Design the pivot pin of a spraying arm. All positions count from the arm's middle, and are alike on both sides.

- The arm turns on the pin in two bronze bushes, from 100 to 183 mm out, with bores of 80.05 to 80.10 mm.
- The pin rests in two fixed bosses, from 184 to 244 mm out, bored to 80 mm.
- On one boss's outer face stands a stop block, 10 mm high, with its near face 41.2 mm from the axis. It should keep the pin from turning.
- On the other side a 10 mm cap holds the pin, with an M16 x 40 bolt.

Each bush carries up to 85 kN while the arm tilts through 100°. Grease is supplied, but grit gets near. Ten a year.

Grit and slow swinging under load call for a hard surface on a tough core. So the pin is turned from 42CrMo4, induction-hardened and ground to 79.92 mm. That gives 0.08 mm of play in the bosses.

The shank is 488 mm long and ends flush with the far boss. Taking the loads at the middles of bush and boss, 74 mm apart, bending is 85,000 x 74 / 50,300 mm³ = 125 N/mm². The bushes see about 13 N/mm².

The head is 95 mm across and 12 mm high, so it cannot pass the boss. Two milled flats, 82 mm apart, leave 0.2 mm to the stop block. The other end has an M16 thread 40 mm deep for the cap's bolt, and a lead-in taper for fitting.

The part in build123d (millimetres):

```python
"""Arm pin."""

from collections import namedtuple
from build123d import *

X, Y, Z = "X", "Y", "Z"
LEFT = (1, 0, 0)
BACK = (0, 1, 0)
UP = (0, 0, 1)
SIDES = (1, -1)
CUT = Mode.SUBTRACT
PITCH = {6: 1, 8: 1.25, 10: 1.5, 12: 1.75, 16: 2, 20: 2.5, 27: 2}  # every screw is set with thread locker
Pin = namedtuple("Pin", "diameter length head head_height bolt flats", defaults=[False])  # flats: a stop beside its head keeps it from turning
PIN_PLAY = 0.08
PIVOT = 80
BUSH_FLANGE = 3
BUSH_BOSS_LENGTH = 100
PIN_BOSS_LENGTH = 60
ARM_BOSS_X = 80
PIN_BOSS_STEP = BUSH_BOSS_LENGTH + BUSH_FLANGE + 1
ARM_PIN = Pin(PIVOT, 2 * (ARM_BOSS_X + PIN_BOSS_STEP + PIN_BOSS_LENGTH), 95, 12, 16, True)


def across(axis, at):
    return {X: Plane.YZ.offset(at), Y: Plane.XZ.offset(-at), Z: Plane.XY.offset(at)}[axis]


def push(sketch, axis, start, end, mode=Mode.ADD):
    extrude(across(axis, start) * sketch, amount=end - start, dir={X: LEFT, Y: BACK, Z: UP}[axis], mode=mode)


def outline(corners):
    """A sketch through corners (u, v), or (u, v, radius) where they are rounded."""
    with BuildSketch() as sketch:
        Polygon(*[corner[:2] for corner in corners], align=None)
        for u, v, *radius in corners:
            if radius and radius[0]:
                fillet(sketch.vertices().sort_by_distance((u, v, 0))[0], radius[0])
    return sketch.sketch


def rounds(axis, start, end, diameter, *centres, mode=Mode.ADD):
    with BuildSketch() as sketch:
        with Locations(*centres or [(0, 0)]):
            Circle(diameter / 2)
    push(sketch.sketch, axis, start, end, mode)


def holes(axis, start, end, diameter, *centres):
    rounds(axis, start, end, diameter, *centres, mode=CUT)


def pads(axis, start, end, width, height, *centres, radius=0, mode=Mode.ADD):
    with BuildSketch() as sketch:
        with Locations(*centres or [(0, 0)]):
            RectangleRounded(width, height, radius) if radius else Rectangle(width, height)
    push(sketch.sketch, axis, start, end, mode)


def slots(axis, start, end, width, height, *centres, radius=0):
    pads(axis, start, end, width, height, *centres, radius=radius, mode=CUT)


def turned(profile, axis=Z, at=(0, 0, 0), mode=Mode.ADD):
    """Revolves a profile of (diameter, height) corners about the axis through at."""
    way, out = {X: (LEFT, BACK), Y: (BACK, UP), Z: (UP, LEFT)}[axis]
    sketch = outline([(diameter / 2, height, *radius) for diameter, height, *radius in profile])
    revolve(Plane(at, out, Vector(out).cross(Vector(way))) * sketch, Axis(at, way), mode=mode)


def pin_profile(size):
    """From the tip at z = 0 down to the head."""
    shank, end = size.diameter - PIN_PLAY, -size.length - size.head_height
    return [(shank - 2, 0), (shank, -3), (shank, -size.length), (size.head, -size.length), (size.head, end + 1), (size.head - 2, end)]


def head_flats(size):
    return size.diameter + 2


size = ARM_PIN

with BuildPart() as piece:
    profile = pin_profile(size)
    turned([(0, 0), *profile, (0, profile[-1][1])])
    holes(Z, -2.5 * size.bolt, 0, size.bolt)
    holes(Z, -3 * size.bolt, 0, size.bolt - PITCH[size.bolt])
    if size.flats:
        slots(Z, profile[-1][1], -size.length, size.head, 20, *((0, side * (head_flats(size) / 2 + 10)) for side in SIDES))

result = piece.part
```
